The gripper of a robot hand rolls endlessly on this part, which also houses the gripper's own motor. Distances run back from the gripper's mounting face.

The gripper has four M3 screws at 18 mm one way and 5.5 mm the other from the axis. Its motor, 22 mm across, reaches back 58 mm. Two 30 x 42 x 7 mm ball bearings lie at 6 to 13 mm and 29 to 36 mm, in a fixed, 50 mm square tube that ends at 6 mm. A slip ring's rotor, 20 mm bore, sits from 71 to 88 mm, and the motor's lead must get from inside to that ring. The roll motor's 10 mm shaft, with a 3 mm key, comes from behind and ends at 70 mm.

Loads are 12 Nm of torque and 15 Nm of bending. 120 a year.

A motor inside and bearings outside leave little wall, so I turn the spindle from 7075-T6 and anodise it. The bore is 25 mm and 67 mm deep. Under the bearings the journal is 30.005 mm, a 2.5 mm wall, and 15 Nm bends it at only 11 MPa.

In front a 46 mm flange, 5 mm thick, takes the gripper's screws. Behind it a 33 mm shoulder, 1 mm high, meets the bearing's inner ring and keeps the flange off the fixed tube. A circlip groove behind the second bearing holds the pair.

The rear neck is 20 mm across for the slip ring, with a keyed 10 mm bore. The key presses on it with 12 / 0.005 / (15 x 1.2) = 133 MPa, which 7075 bears easily. A 7 mm hole, 62 mm back, lets the lead out between motor and neck, so it never crosses a bearing.

CAD program (OpenSCAD, mm):

```openscad
// Hand spindle. Hollow for the jaw motor; z runs forward, and the gripper's mounting face is at z = 184.

$fn = 96;

JOURNAL = 30 + 0.005;  // 6806, k5
CIRCLIP = [28.6, 1.5];  // DIN 471: groove, thickness
KEY = [3, 3, 1.8];  // DIN 6885: width, height, depth in the shaft
LEAD_IN = 0.5;
HAND_END = 178;
BULKHEAD_AT = 86;
BULKHEAD_T = 8;
NOSE_L = 30;
HAND_SHAFT = 10;
NECK_D = 20;
NECK_END = 114;
SPINDLE_WINDOW = 122;
SPINDLE_HOLE = 7;
PALM_AT = 184;
PALM_SCREWS = [for (sx = [1, -1], sy = [1, -1]) [sx * 18, sy * 5.5]];

neck = BULKHEAD_AT + BULKHEAD_T + 1;
floor_z = NECK_END + 3;
bore = HAND_SHAFT / 2 + 0.01;
r = JOURNAL / 2;
groove_end = HAND_END - NOSE_L;
groove_start = groove_end - CIRCLIP[1] - 0.1;
keyway_reach = HAND_SHAFT / 2 + KEY[1] - KEY[2] + 0.3;
eps = 0.01;

function xy(p) = [p[0], p[1]];
function toward(a, b, d) = a + (b - a) / norm(b - a) * d;

// The section that revolves about Z, through [radius, z]; a third number chamfers that corner.
module half_section(corners) {
    n = len(corners);
    polygon([
        for (k = [0 : n - 1])
            let (
                c = corners[k],
                here = xy(c),
                before = xy(corners[(k + n - 1) % n]),
                after = xy(corners[(k + 1) % n])
            )
            each len(c) > 2
                ? [toward(here, before, c[2]), toward(here, after, c[2])]
                : [here]
    ]);
}

module body() {
    rotate_extrude()
        half_section([
            [bore, neck, 0.3],
            [NECK_D / 2, neck, LEAD_IN],
            [NECK_D / 2, NECK_END],
            [r, NECK_END, 1],
            [r, groove_start],
            [CIRCLIP[0] / 2, groove_start],
            [CIRCLIP[0] / 2, groove_end],
            [r, groove_end],
            [r, HAND_END],
            [16.5, HAND_END],
            [16.5, HAND_END + 1],
            [23, HAND_END + 1, LEAD_IN],
            [23, PALM_AT, LEAD_IN],
            [12.5, PALM_AT, LEAD_IN],
            [12.5, floor_z],
            [bore, floor_z]
        ]);
}

module keyway() {
    translate([0, -KEY[0] / 2, neck - eps])
        cube([keyway_reach, KEY[0], floor_z - neck + 2 * eps]);
}

difference() {
    body();
    keyway();

    for (p = PALM_SCREWS)
        translate([p[0], p[1], HAND_END + 1 - eps])
            cylinder(d = 3, h = PALM_AT - HAND_END - 1 + 2 * eps);

    // the jaw motor's plug comes out here
    translate([0, r + eps, SPINDLE_WINDOW])
        rotate([90, 0, 0])
            cylinder(d = SPINDLE_HOLE, h = 5 + eps);
}
```
